A seal is needed between an encoder's round housing and its lid, to keep coolant spray (IP65) off the circuit board inside.

Measured from the encoder's axis, the housing's rim is flat, from radius 36.4 to 39.3. Four bosses, 9 across, stand on a 69 circle at 45 degrees and merge with the rim. Each takes an M3 screw. Round every screw the lid has a stop, 5.2 across, that rests on the boss and holds the lid 2 mm above the rim. The lid is 78.6 across, made of plastic, and has only those four screws to press it down. Air inside reaches 70 C. Quantity: 3,000 a year.

A plastic lid on four screws bows between them if the seal is stiff, so I choose soft closed-cell nitrile foam. It is 3 thick and squeezed to the 2 mm that the stops leave, a third of its height. A steel-rule die cuts it from sheet.

The ring is 78 across and 3.6 wide. It stops 0.3 short of the rim's outer edge and reaches 1 past the inner one, so 2.6 of it lies on metal, and still 2.5 at the worst place if laid 0.1 off centre. At each screw it turns inward and passes inside the stop. The screw holes then lie outside the seal, and water that creeps down a thread stays out.

The notches are 5.4 wide, 0.1 clear of the stops on each side, and they also locate the gasket. The narrowest place is there: only 1.8 of the foam lies on the boss, so that is where a spray test should look first. Corners are rounded by 1 against tearing.

CAD program (build123d, mm):

```python
"""Lid gasket. It passes inside each screw."""

from math import cos, radians, sin
from build123d import *

LID_D = 78.6
LID_PCD = 69
FOAM_T = 3
LID_COLLAR_D = 5.2


def polar(r, angle):
    return r * cos(radians(angle)), r * sin(radians(angle))


def circle_of(pcd, count, first):
    return [polar(pcd / 2, first + k * 360 / count) for k in range(count)]


LID_SPOTS = circle_of(LID_PCD, 4, 45)

r, notch, width = LID_D / 2 - 0.3, LID_COLLAR_D / 2 + 0.1, 3.6
with BuildPart() as gasket:
    with BuildSketch() as flat:
        Circle(r)
        Circle(r - width, mode=Mode.SUBTRACT)
        with Locations(LID_SPOTS):
            Circle(notch + width)
        Circle(r, mode=Mode.INTERSECT)
        with PolarLocations(LID_PCD / 2 + width, len(LID_SPOTS), 45):
            SlotCenterToCenter(2 * width, 2 * notch, mode=Mode.SUBTRACT)
        corners = [v for v in flat.vertices() if min(abs(Vector(v).length - edge) for edge in (r, r - width)) < 0.01 and abs(v.Y) > 1]
        fillet(corners, 1)
    extrude(amount=FOAM_T)

result = gasket.part
```
